- Job: close the underside of a small servo and hold its motor and circuit board in place.
- Datum: the servo's underside, z 0, and the middle of its length, x 0; mm.
- Case above: 35.25 x 15.25 outside, 33.25 x 13.25 inside, ending at z 1.7. Screw columns fill its inside corners, to 1.63 from each screw's axis.
- Screws: four, 1.4 thick, on 31.8 x 11.8, heads 2.5 x 0.8; nothing may stand below z 0.
- Motor: 12 across at x 9.25, rear face at z 1.5, with a 4 mm boss down to z 1.0. It must be held endwise without adhesive.
- Board: 16.6 x 12.8, middle at x -5.8, underside at z 3.7, pressed down by a foam pad; small components below it.
- Lead grommet: flange 0.9 thick and 6.6 wide, against the end wall's inside at x -16.6, standing on z 1.7. Three wires, 1 thick, leave it side by side with their middles at z 3.1.
- Surroundings dry. Yearly need 200,000.

This is a shallow tray with many small features, which a mould gives in one shot, in PA6-GF30.

The floor is 0.9 mm thick, which leaves 0.1 mm under the motor's boss and 0.6 mm under its rear face. A loose ring of microcellular polyurethane foam lies there round the boss, 11 mm outside, 5 mm inside and 1 mm thick, and presses the motor up against the case. The floor presses the ring to 0.6 mm, and it takes up 0.1 mm either way. Moulded ribs that overlap the motor by 0.04 mm would not hold every one: with the motor 0.05 mm short and the case 0.05 mm deep, both common, the overlap becomes a gap of 0.06 mm. Silicone foam will not do, as its vapour fouls the motor's brushes. The ring is cut from sheet and needs its own line in the servo's parts list; it is laid round the boss, with the servo upside down, before the cover goes on.

Four posts at the board's long edges reach z 3.7 and carry it against the foam, clear of the components in the middle. A lip 0.9 mm high locates the cover in the case with 0.05 mm of play; it is cut away under the motor.

Corner reliefs 0.8 mm deep sink the screw heads flush. A pocket in the lip takes the grommet's flange, with a rib behind it.

The model, in CadQuery:

```python
"""Bottom cover."""

import math
import cadquery as cq

LENGTH, WIDTH, CORNER_R, WALL, EDGE_R = 35, 15, 0.7, 1, 0.25
DRAFT = 0.5
LEAN = math.tan(math.radians(DRAFT))
LOWER_SEAM, UPPER_SEAM = 1.7, 16
BLEND_R = 0.12
FLARE = (UPPER_SEAM - LOWER_SEAM) * LEAN
SCREW_PITCH = (31.8, 11.8)
RELIEF_R, RELIEF_Z = 1.5, 0.8
SCREW_HOLE = 1.6
COLUMN_R = 1.75
LIP_T, LIP_H, LIP_PLAY, RIB_T, FLOOR_Z = 0.85, 0.9, 0.05, 0.95, 0.9


def centres(pinion, wheel):
    return wheel[0] * (pinion[1] + wheel[1]) / 2


# Gears: module, teeth
MOTOR_PINION = (0.3, 9)
WHEEL_1 = (0.3, 40)
PINION_3, OUTPUT_WHEEL = (0.4, 10), (0.4, 30)
OUTPUT_SPREAD = 0.1  # the last pair's shifts set it further apart, where it works at 22 degrees
OUTPUT_X = -6.2
MIDDLE_X = OUTPUT_X + centres(PINION_3, OUTPUT_WHEEL) + OUTPUT_SPREAD
MOTOR_X = MIDDLE_X + centres(MOTOR_PINION, WHEEL_1)
MOTOR_D = 12
POT_RIBS = (OUTPUT_X - 3, OUTPUT_X + 3)
BOARD_Z = 4.5
BOARD_T = 0.8
WIRE_D = 1
LEAD_Z = 3.1
GROMMET_FLANGE = (0.9, 6.6, 3.6)
UP = (True, True, False)


def screw_corners(radius):
    """Four rounded squares that take the corners off, concentric with the screws."""
    return (
        cq.Sketch()
        .rarray(SCREW_PITCH[0] + 2 * radius, SCREW_PITCH[1] + 2 * radius, 2, 2)
        .rect(4 * radius, 4 * radius)
        .reset()
        .vertices()
        .fillet(radius)
        .reset()
    )


def room_outline(z, inset=0):
    """The inside of the case at this height, between the four screw columns."""
    inset += (z - UPPER_SEAM) * LEAN
    return (
        cq.Sketch()
        .rect(LENGTH - 2 * (WALL + inset), WIDTH - 2 * (WALL + inset))
        .face(screw_corners(COLUMN_R + inset), mode="s")
        .vertices(">X or <X or >Y or <Y")
        .fillet(0.3)
        .reset()
        .moved(cq.Location(cq.Vector(0, 0, z)))
    )


def hollow(mouth, floor, inset=0):
    """The room between two heights, rounded where the walls meet its floor."""
    return (
        cq.Workplane("XY")
        .placeSketch(room_outline(mouth, inset), room_outline(floor, inset + LIP_PLAY))
        .loft(ruled=True)
        .faces("<Z")
        .edges()
        .fillet(EDGE_R)
    )


GROMMET_X = -LENGTH / 2 + WALL - (UPPER_SEAM - LOWER_SEAM - GROMMET_FLANGE[2]) * LEAN

lip_top, lip_y = LOWER_SEAM + LIP_H, WIDTH / 2 - WALL + FLARE - LIP_PLAY - LIP_T / 2
flange_t, flange_w, _ = GROMMET_FLANGE

seam_outline = (
    cq.Sketch()
    .rect(LENGTH + 2 * FLARE, WIDTH + 2 * FLARE)
    .vertices()
    .fillet(CORNER_R + FLARE)
    .reset()
)
cover = (
    cq.Workplane(cq.Plane((0, 0, LOWER_SEAM), (1, 0, 0), (0, 0, -1)))
    .placeSketch(seam_outline)
    .extrude(LOWER_SEAM, taper=2 * DRAFT)
    .faces("<Z")
    .edges()
    .fillet(EDGE_R)
)
cover = cover.cut(cq.Workplane("XY").placeSketch(screw_corners(RELIEF_R)).extrude(RELIEF_Z))
cover = (
    cover.edges()
    .filter(
        lambda e: abs(e.Center().z - RELIEF_Z) < 0.01
        and (abs(e.Center().x) > LENGTH / 2 - 0.2 or abs(e.Center().y) > WIDTH / 2 - 0.2)
    )
    .fillet(BLEND_R)
)
cover = cover.cut(
    cq.Workplane("XY", origin=(0, 0, RELIEF_Z))
    .rarray(*SCREW_PITCH, 2, 2)
    .circle(SCREW_HOLE / 2)
    .extrude(LOWER_SEAM - RELIEF_Z)
)

# Locating lip, cut down under the motor, where a loose foam ring lies on the bare floor
lip = (
    cq.Workplane("XY")
    .placeSketch(room_outline(LOWER_SEAM, LIP_PLAY), room_outline(lip_top, 2 * LIP_PLAY))
    .loft(ruled=True)
)
cover = (
    cover.union(lip)
    .cut(hollow(lip_top, FLOOR_Z, 2 * LIP_PLAY + LIP_T))
    .cut(
        cq.Workplane("XY", origin=(MOTOR_X, 0, LOWER_SEAM))
        .box(MOTOR_D / 2, WIDTH, LIP_H, centered=UP)
    )
    .cut(
        cq.Workplane("XY", origin=(MOTOR_X, 0, FLOOR_Z))
        .circle(MOTOR_D / 2 + 2 * LIP_PLAY)
        .extrude(lip_top - FLOOR_Z)
    )
)

# Four posts, onto which the foam pad presses the board
cover = cover.union(
    cq.Workplane("XY", origin=(0, 0, FLOOR_Z))
    .pushPoints([(x, side * (lip_y - 0.3)) for x in POT_RIBS for side in (-1, 1)])
    .rect(2 * WALL, 1.2 * WALL)
    .extrude(BOARD_Z - BOARD_T - FLOOR_Z, taper=DRAFT)
)

# Pocket for the grommet's flange, with a rib behind it
cover = cover.union(
    cq.Workplane("XY", origin=(GROMMET_X + flange_t + RIB_T / 2 - 0.1, 0, FLOOR_Z))
    .box(RIB_T + 0.2, flange_w + WALL, LEAD_Z - WIRE_D / 2 - 0.1 - FLOOR_Z, centered=UP)
).cut(
    cq.Workplane("XY", origin=(GROMMET_X + flange_t - WALL, 0, LOWER_SEAM))
    .box(2 * WALL, flange_w + 0.1, LIP_H, centered=UP)
)

result = cover
```
